One spring serves each of four layers in a folding knife, 200,000 a year, and must snap up to three tools open and shut at no more than 20 N on a thumbnail. From the butt, with x toward the front, end tangs or round spacers turn at (3.5, 10.3) and (3.5, 95), with faces 3.8 mm from the pivot and corners that lift the spring 1.1 mm. Open at 177 degrees, an end tool's shoulder, 4.5 mm past its pivot, thrusts lengthwise with up to 1,250 N. A back tang at (-10.5, 45.5) bears 3 mm from its pivot, lifts 0.65 mm, and needs a stop at 92 degrees for its spine, 5.3 mm from the pivot. A 2.5 mm fixed pin stands at (-6, 17.5), shut edges lie at x = 1.2, and the tangs are 1.8 mm thick and need side play.

Three tangs in one plane suggest one leaf: its middle rests on the back tang and both ends press on the end tangs.

It is blanked from 420 stainless in its free shape, tempered to 49 HRC, and ground on its sides and three bearing faces. At 1.85 mm thick it holds the plates 0.05 mm clear of the tangs.

The upper arm is set 2 mm forward. Fitted, the spring rocks on its seat and shares this between both ends. The arm narrows from about 5 mm at the middle to 3.2 mm at its end, which spreads the bending. Peak strain is an estimated 0.49%, to be tested.

A 4.2 x 2.6 mm slot fits the fixed pin closely lengthwise, so it takes the shoulder's thrust, and leaves the spring free across. The ends are cut 3 degrees askew to meet the shoulders flat. A horn below the seat stops the back tool, and a hollow in the front edge narrows the lower arm so that it can bend.

The part in CadQuery (millimetres):

```python
"""Backspring."""

from math import cos, degrees, radians, sin, tan
import cadquery as cq

TOOL_T = 1.8
SIDE_PLAY = 0.05
LAYER_T = TOOL_T + SIDE_PLAY
TOP, BOTTOM, BACK, ANCHOR = (3.5, 95), (3.5, 10.3), (-10.5, 45.5), (-6, 17.5)
HOLE_D = 2.6
OPEN_END = 177  # short of the tang's flat, so that the spring still turns the tool and holds its shoulder on the stop
TANG = 3.8
SHOULDER = 4.5
KICK = 11
BACK_TANG = 3
BACK_SPINE = 5.3
BACK_KICK = 9.5
OPEN_BACK = 92
PRELOAD = 2
TOUCH = 0.03
STOP_GAP = 0.03
UPPER_ROOT, ARM_W, FOOT_W = (-4, 60), 3.2, 6.6
UPPER_TURN = degrees(PRELOAD / (TOP[1] - UPPER_ROOT[1]))
FACE, SEAT = TOP[0] - TANG, BACK[0] + BACK_TANG - TOUCH  # where it bears on the end tangs and on the back tang
SLOT_L, SLOT_AT = 4.2, (ANCHOR[0] + 0.4, ANCHOR[1])  # close on the anchor pin lengthwise, to take the shoulders' thrust; free across


def turned(corners, about, angle):
    """The corners, turned about a point."""
    c, s = cos(radians(angle)), sin(radians(angle))
    arms = [(x - about[0], y - about[1], r) for x, y, r in corners]
    return [(about[0] + c * x - s * y, about[1] + s * x + c * y, r) for x, y, r in arms]


def reach(width):
    """How far an arm runs past the pivot to meet the open tool's shoulder, so far behind its face."""
    return SHOULDER - STOP_GAP + (TANG + width) * tan(radians(180 - OPEN_END))


UPPER_ARM = turned([(-2.5, 68, 60), (FACE, TOP[1] - KICK - 1, 10), (FACE, TOP[1] + reach(0), 0.6), (FACE - ARM_W, TOP[1] + reach(ARM_W), 0.6),
                    (-3.5, 84, 60), (-6.4, 68, 60)], UPPER_ROOT, -UPPER_TURN)
HORN = turned([(BACK[0] + x, BACK[1] + BACK_SPINE + STOP_GAP, 0.6) for x in (3.3, 4.8)], BACK, 90 + OPEN_BACK)
MIDDLE = [(SEAT, BACK[1] + BACK_KICK + 1, 20), (SEAT, 40.5, 4.5), (-11.8, 37.6, 1.8), *HORN, (-15.3, 37.8, 2)]
FOOT = [(-14.4, 33, 30), (-12.2, 19.5, 80), (FACE - FOOT_W, BOTTOM[1] - reach(FOOT_W), 1), (FACE + TOUCH, BOTTOM[1] - reach(0), 0.6),
        (FACE + TOUCH, BOTTOM[1] + KICK + 0.5, 0.6)]
BAY = [(-8.9, BOTTOM[1] + KICK + 0.5, 4), (-10, 31.7, 4), (-2.3, 36, 7), (-2.5, 55, 100)]
BACKSPRING = UPPER_ARM + MIDDLE + FOOT + BAY


def outline(corners):
    """A sketch inside rounded corners."""
    points = [corner[:2] for corner in corners]
    sketch = cq.Sketch().polygon(points + points[:1])
    for x, y, radius in corners:
        sketch = sketch.reset().vertices(cq.selectors.NearestToPointSelector((x, y, 0))).fillet(radius)
    return sketch.reset()


def plate(corners, thickness):
    """A blank, centred on z = 0."""
    return cq.Workplane("XY").workplane(offset=-thickness / 2).placeSketch(outline(corners)).extrude(thickness)


spring = plate(BACKSPRING, LAYER_T).moveTo(*SLOT_AT).slot2D(SLOT_L, HOLE_D).cutThruAll()

result = spring
```
